Design the bottom of a fireplace stove. It carries the welded firebox and the lower edge of a sheet jacket. Datum: middle of the front edge, underside; y runs back.

- Firebox walls stand on it, outer faces at x ±304.5 and y 463, and are welded down.
- Jacket sides have their inner faces at x ±341, with M5 screws at y 41 and 87. The back sheet's inner face is at y 493, with M5 screws at x ±250. All screws are at z 18.
- Each jacket side has a 1 mm flange across the rear corner, x 322 to 342, y 492 to 493.
- Two M12 weld nuts sit outside the sides at y 410, z 8 to 18. Each lifts about 500 N.
- A fan tray is clamped by M6 studs at (-212, 30) and (83, 30).
- An upright divider has a 3 × 30 mm tab at x 52 to 55, centred on y 200.

The stove weighs 215 kg. We build 2,000 a year.

The base needs a flat floor to weld on and upright faces for the jacket screws and levelling nuts. One folded tray gives both. It is 3 mm S235, laser cut, bent on the press brake and painted with the firebox.

The tray is 682 mm wide and 493 mm deep outside, so its rims meet the jacket's inner faces. The rims are 27 mm high. That leaves 6.5 mm of steel above the 5 mm screw holes and backs the whole height of the levelling nuts.

The corners stay open. The back rim is only 640 mm long, so it ends 2 mm short of each jacket flange, and the side rims stop at y 487, in front of the flanges. No corner needs welding.

Two 6 mm holes take clinch studs for the tray. The 4 × 31 mm slot gives the divider's tab 0.5 mm of play all round and locates it before welding.

CAD program (CadQuery, mm):

```python
"""Base."""

import cadquery as cq

DUCT = 3
SKIN = 1
JACKET_X = 342
JACKET_Y = 494
FLANGE = 20
BASE_RIM, BASE_SCREW_Z, BASE_SIDE_SCREWS, BASE_BACK_SCREWS = 27, 18, (41, 87), (-250, 250)
FLOOR_KEY = 30
BAY_X, DIVIDER_KEY_Y = (-230, 52), 200  # the blower draws from a bay of its own; the fire, from the space round it
WING_NUTS = [(-212, 30), (83, 30)]


def block(width, length, z, bends, r):
    """Block that stands on z, from y = 0 back, with the bends at its foot rounded."""
    return (
        cq.Workplane("XY", origin=(0, 0, z))
        .box(width, length, BASE_RIM, centered=(True, False, False))
        .edges(bends)
        .fillet(r)
    )


def holes(plane, points, d, depth=10):
    return plane.pushPoints(points).circle(d / 2).extrude(depth, both=True)


x, y = JACKET_X - SKIN, JACKET_Y - SKIN

# floor with the side rims
side_bends = "|Y and <Z"
sides = block(2 * x, y - 2 * DUCT, 0, side_bends, 2 * DUCT).cut(
    block(2 * (x - DUCT), y - 2 * DUCT, DUCT, side_bends, DUCT)
)

# floor with the back rim
back_bend = "|X and >Y and <Z"
back_width = 2 * (JACKET_X - FLANGE - 2)
back = block(back_width, y, 0, back_bend, 2 * DUCT).cut(
    block(back_width, y - DUCT, DUCT, back_bend, DUCT)
)

divider_key = (
    cq.Workplane("XY", origin=(BAY_X[1] + DUCT / 2, DIVIDER_KEY_Y, 0))
    .box(DUCT + 1, FLOOR_KEY + 1, 20)
    .edges("|Z")
    .fillet(0.5)
)

base = (
    sides.union(back)
    .cut(holes(cq.Workplane("YZ"), [(sy, BASE_SCREW_Z) for sy in BASE_SIDE_SCREWS], 5, JACKET_X))
    .cut(holes(cq.Workplane("XZ", origin=(0, y, 0)), [(sx, BASE_SCREW_Z) for sx in BASE_BACK_SCREWS], 5))
    .cut(holes(cq.Workplane("XY"), WING_NUTS, 6))
    .cut(divider_key)
)

result = base
```
